At each end of a robot's column a fabric cover band winds onto a spring roller. We need a front strip there to keep fingers out of the winding.

Measure from the outer face of the column's end plate and from the middle of its width. The plate is 9.5 mm thick. Its front edge has three M5 threads at mid-thickness, at 0 and ±116 mm. The roller's axis lies 35.5 mm from that outer face. The full coil is 40 mm in diameter, and its front stands 3.4 mm behind the plate's front edge. The band is 0.4 mm thick; when the carriage's travel has drawn 2,000 mm of it out, the coil is down to 24 mm. Side guards leave an opening 359 mm wide. The moving carriage's plate never comes closer than 200 mm to the outer face.

Loads: a hand leaning on it, no more. Dusty indoor air. Two to a machine, 400 a year.

What matters is covering the front of the coil without touching it. A flat strip on the end plate's front edge stands 3.4 mm ahead of the full coil, and further ahead of a thinner one, so no bend is needed. I laser-cut it from 3 mm S235 and powder-coat it.

It is 358 mm long, which closes the 359 mm opening with half a millimetre to spare at each end. Its height is 140 mm from the plate's outer face, so it reaches 104 mm beyond the roller's axis and covers the foremost line of the coil, while the band runs on freely behind it.

Fingers set that height. With the coil down to 24 mm, the gap behind the strip is 3.4 + (40 - 24) / 2 = 11.4 mm. A strip 42 mm high would still cover the coil's foremost line, but a fingertip would get in to the winding 6.5 mm inside the edge. At 140 mm the winding lies 104 mm inside the edge, where ISO 13857 asks for 100 mm behind a slot of 10 to 12 mm, and the carriage's plate still stays 60 mm away. At 3 mm, a push of 100 N on a hand's width of the free edge bends it by about 1.5 mm, so it stays off the band; 1.5 mm sheet would bend eight times as far and press on it.

Three 5.5 mm holes follow the threads at 116 mm spacing. They sit only 4.8 mm from the long edge, because the threads are in the middle of a 9.5 mm plate. That leaves 2 mm of metal outside each hole: thin, but the strip carries no working load, and a 9.5 mm button head still lies wholly on it. Corners are rounded by 1 mm.

The model, in build123d:

```python
"""Fascia. Origin: middle of the strip's back face; the end plate's outer face lies at y = -70, on the side of the holes."""

from build123d import *

PLATE_3 = 3.04
PLATE_10 = 9.53
CLEAR = {3: 3.4, 4: 4.5, 5: 5.5, 6: 6.6, 8: 9, 10: 11, 12: 13.5, 16: 17.5}  # ISO 273
GUARD_LIP = 179.5
FASCIA, FASCIA_SCREWS = (2 * GUARD_LIP - 1, 140), 116  # so high that fingers behind its free edge don't reach the winding
size = FASCIA
thickness = PLATE_3
holes = [(k * FASCIA_SCREWS, PLATE_10 / 2 - FASCIA[1] / 2) for k in (-1, 0, 1)]
hole_d = CLEAR[5]
corner = 1

with BuildPart() as plate:
    with BuildSketch():
        RectangleRounded(*size, corner) if corner else Rectangle(*size)
        if holes:
            with Locations([p[:2] for p in holes]):
                Circle(hole_d / 2, mode=Mode.SUBTRACT)
    extrude(amount=thickness)

result = plate.part
```
